- Pushes a spindle's drawbar forward to release the tool, adding a rear piston's force to its own and passing cleaning air.
- Zero is the cylinder's floor; positions are at rest, "behind" means rearward. Stroke: 10.5 mm forward, ending on the floor.
- Cylinder: 80 mm bore; 16 mm sealed hole through the 6.5 mm floor. Clamp air enters just behind the floor.
- Drawbar nut: 8.5 mm ahead, with a 4 mm air bore. It turns, so keep 1.5 mm off.
- Divider: 21 to 29 mm behind, 28 mm bore, its seal from 24.2 mm. Only its rim, outside 91 mm diameter, reaches 30 mm.
- Rear piston: front face 40 mm behind, 27.95 mm pilot 2 mm deep, then M24x1. Release air arrives behind it and must also reach the space ahead of the divider.
- Fixed air tube: 7.9 mm, from 33 to 50 mm behind, its O-ring at 36 mm.
- Housing wall: 50 mm behind.
- Air 6 bar; 5.6 kN at the tip. 300 a year.

One turned piece makes pusher, piston and rod, so that the two guided diameters run true to each other. They have 0.08 mm of play in their bores, while the piston's rim is 0.3 mm under its bore and stays off it. Only the O-ring touches there.

The pusher meets the drawbar's nut at every tool change, so I use 17-4PH, a strong stainless steel. Its section is 187 mm² round the 4 mm air bore: 5.6 kN gives 30 MPa.

Release air passes along the rod in two 3 mm holes and leaves by two side ports behind the piston. At rest the divider partly covers those ports. A relief, 25 mm across and 3 mm long, lets the air out there and ends before the divider's seal.

A 30 mm boss stands 0.5 mm proud and meets the floor, leaving a gap for clamp air. The rod's 8 mm socket is 18.5 mm deep, so the air tube's O-ring stays inside it through the whole stroke. Behind a shoulder, an M24x1 thread takes the rear piston.

The part in CadQuery (millimetres):

```python
"""Front piston.

z points rearward from the piston's front face, which at rest is 11 mm behind the cylinder's floor.
Names that end in _AT count from the spindle housing's front face, 249 mm ahead of that floor.
"""

import cadquery as cq

AIR_BORE = 4
TAIL_AT = 204
TAIL_L = 36.5
PISTON_D, PISTON_L, ROD_D, ROD_THREAD, PUSHER_D, LANCE_D, IDLE = 80, 9, 28, 24, 16, 8, 1.5
PISTON_AT = 260
REAR_PISTON_AT = 289
FLOOR_AT = 299
PUSHER_AT, LANCE_AT = TAIL_AT + TAIL_L + IDLE, FLOOR_AT - 17


def groove(d, floor, z, width):
    return [(d, z), (floor, z), (floor, z + width), (d, z + width)]


def chamfered(d, z, front, rear):
    """An outside corner at the rear end of a land, cut back by rear, or at its front end, by front."""
    if front:
        return [(d - 2 * front, z), (d, z + front)]
    return [(d, z - rear), (d - 2 * rear, z)]


PISTON_SEAL, PILOT_L, ROD_PLAY, PISTON_LAND = 3.5, 2, 0.08, PISTON_D - 0.3  # rod and pusher guide; the rims stay off the bores
ROD_Z, ROD_L = REAR_PISTON_AT + PILOT_L - PISTON_AT, FLOOR_AT - PISTON_AT - 0.5
SOCKET_Z = LANCE_AT - PISTON_AT - 2
PISTON_RIM = [(PISTON_D - 2, 0), (PISTON_D - 2, 2), (PISTON_LAND, 2.5), *groove(PISTON_LAND, PISTON_D - 5, PISTON_SEAL, 4),
              *chamfered(PISTON_LAND, PISTON_L, 0, 0.3)]

pusher, rod, tip = PUSHER_D - ROD_PLAY, ROD_D - ROD_PLAY, PUSHER_AT - PISTON_AT

# corners as (diameter, z)
outside = [*chamfered(pusher, tip, 0.8, 0), (pusher, -0.5), (30, -0.5), (30, 0), *PISTON_RIM,
           *groove(rod, 25, PISTON_L, 3)[1:], *chamfered(rod, ROD_Z, 0, 0.4),
           *groove(ROD_THREAD, 22.6, ROD_Z, 2)[1:], *chamfered(ROD_THREAD, ROD_L, 0, 0.8)]
inside = [(AIR_BORE, tip), (AIR_BORE, SOCKET_Z - 0.7), (LANCE_D, SOCKET_Z), (LANCE_D, ROD_L - 0.5), (LANCE_D + 1, ROD_L)]

piston = (
    cq.Workplane("XZ")
    .polyline([(d / 2, z) for d, z in outside + inside[::-1]])
    .close()
    .revolve(360, (0, 0, 0), (0, 1, 0))
)

# release air to the front stage
piston = piston.cut(
    cq.Workplane("XY", origin=(0, 0, PISTON_L))
    .pushPoints([(7.5, 0), (-7.5, 0)])
    .circle(3 / 2)
    .extrude(ROD_L - PISTON_L)
)
for side in (1, -1):
    piston = piston.cut(
        cq.Workplane("YZ", origin=(side * 7.5, 0, PISTON_L + 1.5)).circle(2.5 / 2).extrude(side * 5)
    )

result = piston
```
